This valve stops the main oil flow in a prosthetic knee under the wearer's weight. The damper housing rocks down onto a sprung tappet, which pushes the valve shut.

Heights on its axis, above the housing's lower face:
- tappet's top at rest: -2.5 mm
- gland with a 5 mm bore for the valve: its top at 11 mm
- oil inlet: an 8.5 mm bore from the gland up to 17 mm
- seat: the edge of a 4.5 mm bore at 17 mm, which leads to the outlet
- return spring in that bore: 4 mm outside, 2.9 mm inside, pressing down with about 15 N when the valve is shut

From resting on the gland, the valve should shut after 0.3 mm of lift. The tappet holds it with 144 N. At about 330 bar in the inlet it must open by itself. It must not leak past the gland. It moves once a step, at -10 to 50 °C. 400 a year.

Two diameters do the safety work. The stem runs in the 5 mm gland and the seat is 4.5 mm, so inlet pressure pushes the valve open on the difference: (19.6 - 15.9) mm² × 33 MPa = 123 N. With the return spring's 15 N that makes 138 N, close to the tappet's 144 N. The exact opening pressure is to be tested.

The valve is stainless 420, turned and ground, because it strikes the seat once a step. Its 6.5 mm head rests on the gland and leaves a 1 mm ring for oil in the 8.5 mm bore. A 45° cone on the head meets the seat's edge after 0.3 mm.

The stem is 4.96 mm in diameter and reaches 13.5 mm below the head, down to the tappet. One groove holds a 1 mm O-ring, squeezed 15%, to seal in the gland. Above the cone a short tapered spigot, 2.7 mm at its root, centres the return spring.

The part in CadQuery (millimetres):

```python
"""Stance valve, stem down. z = 0 is the head's underside, which rests on the gland 11 mm above the housing's lower face.

FLOOR (that lower face), GALLERY_Z and BUTTON_Z (the tappet's top) are heights from the knee's axis.
"""

import cadquery as cq

FLOOR = -65
STILL = 0.2
STEM = 0.15
WAY = 3.3
GALLERY_Z = -22
VALVE_LIFT = 0.3
VALVE_STEM = 5
VALVE_PORT = [(10, 6.3), (9.25, 7.5), (8.5, 17), (4.5, 27), (WAY, GALLERY_Z - FLOOR)]  # M10x0.75
GLAND_L = 11
BUTTON_Z = -67.5


def groove(r, z, cord, bore, squeeze=STILL):
    """Corners of an O-ring groove centred on z, in rising z, on a land of radius r that seals in the bore."""
    half, root = {1: 0.7, 1.5: 1, 2: 1.35}[cord], bore / 2 - (1 - squeeze) * cord
    return [(r, z - half), (root, z - half), (root, z + half), (r, z + half)]


VALVE_Z = FLOOR + GLAND_L  # the poppet rests on its gland
VALVE_SEAT = VALVE_PORT[2][1] - GLAND_L - VALVE_LIFT  # where its cone is as wide as the seat
VALVE_SEAL_AT = -4.5
THROAT = VALVE_PORT[3][0] / 2
STANCE_VALVE = [(0, BUTTON_Z - VALVE_Z), (VALVE_STEM / 2 - 0.5, BUTTON_Z - VALVE_Z), (VALVE_STEM / 2 - 0.02, BUTTON_Z - VALVE_Z + 0.8), *groove(VALVE_STEM / 2 - 0.02, VALVE_SEAL_AT, 1, VALVE_STEM, STEM), (VALVE_STEM / 2 - 0.02, 0),
                (THROAT + 1, 0), (THROAT + 1, VALVE_SEAT - 1), (THROAT - 0.35, VALVE_SEAT + 0.35), (1.35, VALVE_SEAT + 0.35), (1.1, VALVE_SEAT + 2), (0, VALVE_SEAT + 2)]

result = cq.Workplane("XZ").polyline(STANCE_VALVE).close().revolve(360, (0, 0), (0, 1))
```
